All lines of a robot enter through this panel, which closes the rear of its base: a face 168 × 211 mm with M4 threads 72 mm either side of the middle, 10 and 201 mm above the bench. Given as across and up from the middle at bench level, seen from behind the robot, it carries outside two metal connectors with M20 studs at (-46, 110) and (-46, 81), two M12 air unions at (20, 29) and (48, 29), and at (34, 52) a socket with a 34 × 14 mm insert lying across and M3 screws 47 mm apart; inside, a circuit board at (30, 120) on M3 standoffs 52 × 76 mm apart, a battery holder at (-32, 42) with M3 screws 36 mm apart, a harness socket at (-16, 112) with M3 screws 19 mm apart, and an M4 earth screw at (-50, 165). Cable screens must find earth through it; 200 a year.

The panel is both a carrier and an earth path, and many small screws end in it. Steel sheet of 4 mm does all three: an M3 thread gets eight turns and an M4 nearly six, so no nuts or inserts are needed behind the user socket, battery holder, harness socket or earth screw.

It is laser cut, then drilled and tapped in a jig. The powder coat is masked at the connectors, standoffs and earth screw, so that screens and earth meet bare metal. All seven threads, six M3 and one M4, are plugged for coating, since powder would clog them.

The outline, 166 × 209 mm, stays 1 mm inside the base's edges. Connector and union holes are 0.4 mm over their threads. The user socket's opening is 36 × 16 mm, 1 mm clear round its insert. The standoffs have plain 3.4 mm holes, since they are screwed from outside, and the panel's own four screws have 4.5 mm holes. With everything on one flat plate, it can be wired on the bench.

The model, in build123d:

```python
"""Rear panel."""

import math
from typing import NamedTuple
from build123d import *

BASE_H = 211
TAP_DRILL = {3: 2.5, 4: 3.3, 5: 4.2, 6: 5, 8: 6.8}
CLEARANCE = {3: 3.4, 4: 4.5, 5: 5.5, 6: 6.6, 8: 9}
COUNTERBORE = {3: 6, 4: 8, 5: 9, 6: 11, 8: 14}
DRILL_POINT = 140
UP, DOWN = 1, -1
BELOW = (Align.CENTER, Align.CENTER, Align.MAX)


class Holes(NamedTuple):
    """Like holes that start on the face at z and run UP or DOWN from it."""
    name: str
    spots: list
    z: float
    way: int
    d: float
    depth: float  # of the full diameter
    blind: bool = False
    thread: int = 0
    thread_depth: float = 0
    counterbore: float = 0
    counterbore_depth: float = 0
    countersink: float = 0
    ream: float = 0
    ream_depth: float = 0


def clearance(name, spots, z, way, m, depth, sunk=0):
    return Holes(name, spots, z, way, CLEARANCE[m], depth, counterbore=COUNTERBORE[m] if sunk else 0, counterbore_depth=sunk)


def tapped_through(name, spots, z, way, m, depth):
    return Holes(name, spots, z, way, TAP_DRILL[m], depth, thread=m, thread_depth=depth)


def both_sides(*spots):
    return [(x, side * y) for x, y in spots for side in (-1, 1)]


def shifted(spots, dx, dy=0):
    return [(x + dx, y + dy) for x, y in spots]


BASE_W = 168
BASE_CORNER = 5
PANEL_T = 4
PLATE_INSET = 0.5
BASE_END_SPOTS = [(y, z) for y in (-72, 72) for z in (10, BASE_H - 10)]
USER_CUTOUT = (16, 36, 3.5)
UNION_THREAD = 12
USER_SPOTS = both_sides((0, 23.5))
PANEL_POWER = (-46, 110)
PANEL_SIGNAL = (-46, 81)
ROUND_THREAD = 20
PANEL_USER, PANEL_AIR, PANEL_EARTH = (34, 52), [(20, 29), (48, 29)], (-50, 165)
PANEL_BOARD, PANEL_BATTERY, PANEL_HARNESS = (30, 120), (-32, 42), (-16, 112)
HARNESS_SPOTS = [(-9.5, 0), (9.5, 0)]
BASE_BOARD = (60, 84)
HOLDER_SPOTS = [(-18, 0), (18, 0)]


def board_spots(size):
    return both_sides((4 - size[0] / 2, size[1] / 2 - 4), (size[0] / 2 - 4, size[1] / 2 - 4))


def user_spots(at):
    """The user connector's screws on the rear panel, where it lies across."""
    return [(at[0] + y, at[1] + x) for x, y in USER_SPOTS]


PANEL_HOLES = [
    clearance("screws", BASE_END_SPOTS, PANEL_T, DOWN, 4, PANEL_T),
    clearance("standoffs", shifted(board_spots(BASE_BOARD), *PANEL_BOARD), PANEL_T, DOWN, 3, PANEL_T),
    Holes("round connectors", [PANEL_POWER, PANEL_SIGNAL], PANEL_T, DOWN, ROUND_THREAD + 0.4, PANEL_T),
    Holes("air unions", PANEL_AIR, PANEL_T, DOWN, UNION_THREAD + 0.4, PANEL_T),
]
PANEL_THREADS = [
    tapped_through("user connector, battery holder and harness socket",
                   user_spots(PANEL_USER) + shifted(HOLDER_SPOTS, *PANEL_BATTERY) + shifted(HARNESS_SPOTS, *PANEL_HARNESS), PANEL_T, DOWN, 3, PANEL_T),
    tapped_through("earth screw", [PANEL_EARTH], PANEL_T, DOWN, 4, PANEL_T),
]


def drill(*tables, on=Plane.XY):
    """Cuts the holes out of the part that is being built."""
    for holes in tables:
        mouths = [on.location * Location((x, y, holes.z), (180 * (holes.way == UP), 0, 0)) for x, y in holes.spots]
        with Locations(*mouths):
            Cylinder(holes.d / 2, holes.depth, align=BELOW, mode=Mode.SUBTRACT)
            if holes.thread:
                Cylinder(holes.thread / 2, holes.thread_depth, align=BELOW, mode=Mode.SUBTRACT)
            if holes.counterbore:
                Cylinder(holes.counterbore / 2, holes.counterbore_depth, align=BELOW, mode=Mode.SUBTRACT)
            if holes.ream:
                Cylinder(holes.ream / 2, holes.ream_depth, align=BELOW, mode=Mode.SUBTRACT)
            if holes.countersink:
                Cone(0, holes.countersink / 2, holes.countersink / 2, align=BELOW, mode=Mode.SUBTRACT)
            if holes.blind:
                with Locations((0, 0, -holes.depth)):
                    Cone(0, holes.d / 2, holes.d / 2 / math.tan(math.radians(DRILL_POINT / 2)), align=BELOW, mode=Mode.SUBTRACT)


def plate(outline, thickness, *tables):
    with BuildPart() as part:
        extrude(outline, amount=thickness)
        drill(*tables)
    return part.part


def base_plate_outline():
    with BuildSketch() as outline:
        with Locations((0, BASE_H / 2)):
            RectangleRounded(BASE_W - 4 * PLATE_INSET, BASE_H - 4 * PLATE_INSET, BASE_CORNER)
    return outline.sketch


def rear_panel_outline():
    with BuildSketch() as outline:
        add(base_plate_outline())
        with Locations(PANEL_USER):
            RectangleRounded(*USER_CUTOUT, rotation=90, mode=Mode.SUBTRACT)
    return outline.sketch


result = plate(rear_panel_outline(), PANEL_T, *PANEL_HOLES, *PANEL_THREADS)
```
